A wheelchair's headrest stands on a 12.7 mm square steel bar, 160 mm long, that must slide up and down and clamp by hand. Design the upright holder for that bar.

Heights count from the top of the steel foot plate on which it stands. In the middle setting the bar's lower end is at 68 mm. Links bolted to the bar's sides begin at 188 mm and must be able to come down by 25 mm. Upward, 40 mm of adjustment is wanted.

The back panel's rear face is directly in front; the bar's axis is 8.9 mm behind it. A helper can reach only from the rear, where a hand knob with an M6 stud will be. The head may press with 200 N at a height of 348 mm in the highest setting. No rattle once clamped. 300 a year.

Square tube guides a square bar and keeps it from turning, so the holder is a sawn length of 19.05 mm tube in S355 with a 2.5 mm wall, drilled, welded to the foot plate and powder coated.

Its bore is 14.05 mm, 1.35 mm more than the bar, which leaves room for coating and easy sliding. The knob takes up that play: from a nut welded on behind, it enters through a 6.6 mm hole in the rear wall and presses the bar flat on the front wall, so nothing rattles.

The tube is 158 mm long. The links can then come down 30 mm before they touch its top. The hole is 30 mm below the top, so with the bar raised 40 mm its end is still 20 mm below the knob.

At the foot the head's push gives 200 N x 0.348 m = 70 N m, about 100 MPa.

The model, in CadQuery:

```python
"""Head socket. Along z, x forward. z counts from the foot of the backrest's frame; the foot plate's top is at z = 331.76."""

import cadquery as cq

T5 = 4.76
CLEAR = {3: 3.4, 4: 4.5, 5: 5.5, 6: 6.6, 8: 9, 10: 11}  # clearance holes by screw size
BEAM_AT = (-30, 301)
BACK_BEAM = (32, 52)
BEAM_TOP = BEAM_AT[1] + BACK_BEAM[1] / 2
HEAD_TUBE, HEAD_TUBE_V, KNOB_V = 19.05, (BEAM_TOP + T5, 490), 460
HEAD_WALL = 2.5


def box_bar(across, high, start, end, r):
    """Rectangular bar along z, its long edges rounded."""
    return (
        cq.Workplane("XY", origin=(0, 0, start))
        .rect(across, high)
        .extrude(end - start)
        .edges("|Z")
        .fillet(r)
    )


def box_tube(across, high, wall, start, end, r=None):
    """Rectangular tube along z."""
    r = r or 1.5 * wall
    bore = box_bar(across - 2 * wall, high - 2 * wall, start, end, r - wall)
    return box_bar(across, high, start, end, r).cut(bore)


h = HEAD_TUBE / 2

knob_hole = cq.Workplane("YZ", origin=(-h, 0, KNOB_V)).circle(CLEAR[6] / 2).extrude(HEAD_WALL)

result = box_tube(HEAD_TUBE, HEAD_TUBE, HEAD_WALL, *HEAD_TUBE_V, r=HEAD_WALL + 1.5).cut(knob_hole)
```
